We need a part that holds a 400 W or 200 W servo motor to a robot link and lets the fitter tension its belt. Measure from the motor's axis. The motor is 60 mm square, with a Ø50 pilot 2 mm high and a 6 mm flange; its four M4 screws come from the motor's side on a 70 mm circle, at 45° to the belt. The motor or its pulley passes an opening in the link, 62 mm across the belt, 64 mm along. The link has four M4 threads, 35.5 mm to either side and 12 mm either way along the belt.

A 40 mm pulley starts 3 mm above the motor's face, and the belt runs at least 8 mm above it. The motor must shift 1.5 mm each way. The belt pulls up to 141 N, within 16° of the direction of shift. The motor weighs 1.5 kg. Oily air; 1,200 a year.

The motor's screws arrive from behind, so this part has to be their nut. I cut it by laser from 4 mm S235 and tap four M4 holes; 4 mm gives nearly six turns of thread. Zinc plating protects it from rust.

It is 80 mm wide across the belt, so it laps 9 mm onto the link at each side of the 62 mm opening. Along the belt 60 mm is enough, because nothing bears there. The corners are cut off at 45°.

Four slots, 4.5 mm wide with 3 mm between their end centres, give the 1.5 mm of shift each way. They point the way that the motor must shift.

The middle hole is Ø50.4. It clears the pilot by 0.2 mm all round, and it leaves 5 mm round the pulley, which starts below the plate's top face.

The part in OpenSCAD (millimetres):

```openscad
// Large motor plate.

$fn = 192;

eps = 0.01;

// 400 W motor
pilot = 50;
pcd = 70;
m = 4;

half = 40;
length = 30;
thickness = 4;
slot_at = [35.5, 12];  // across the belt, and along it
slot_width = 4.5;
slot_travel = 3;
trunnion_angles = [45, 135, 225, 315];

// The 45 degree corners start here
side_y = 20;
end_x = 30;
side_r = 3;
end_r = 4;

module outline() {
    hull()
        for (sx = [-1, 1], sy = [-1, 1]) {
            translate([sx * (half - side_r), sy * (side_y - side_r * tan(22.5))])
                circle(r = side_r);
            translate([sx * (end_x - end_r * tan(22.5)), sy * (length - end_r)])
                circle(r = end_r);
        }
}

// A slot with its travel along Y
module slot(width, travel) {
    hull()
        for (y = [-travel / 2, travel / 2])
            translate([0, y])
                circle(d = width);
}

// A motor plate's screws
module slots() {
    for (x = [-1, 1], y = [-1, 1])
        translate([x * slot_at[0], y * slot_at[1]])
            slot(slot_width, slot_travel);
}

module motor_holes() {
    for (a = trunnion_angles)
        rotate(a)
            translate([pcd / 2, 0])
                circle(d = m);
}

difference() {
    linear_extrude(height = thickness)
        outline();

    translate([0, 0, -eps])
        linear_extrude(height = thickness + 2 * eps) {
            circle(d = pilot + 0.4);
            slots();
            motor_holes();
        }
}
```
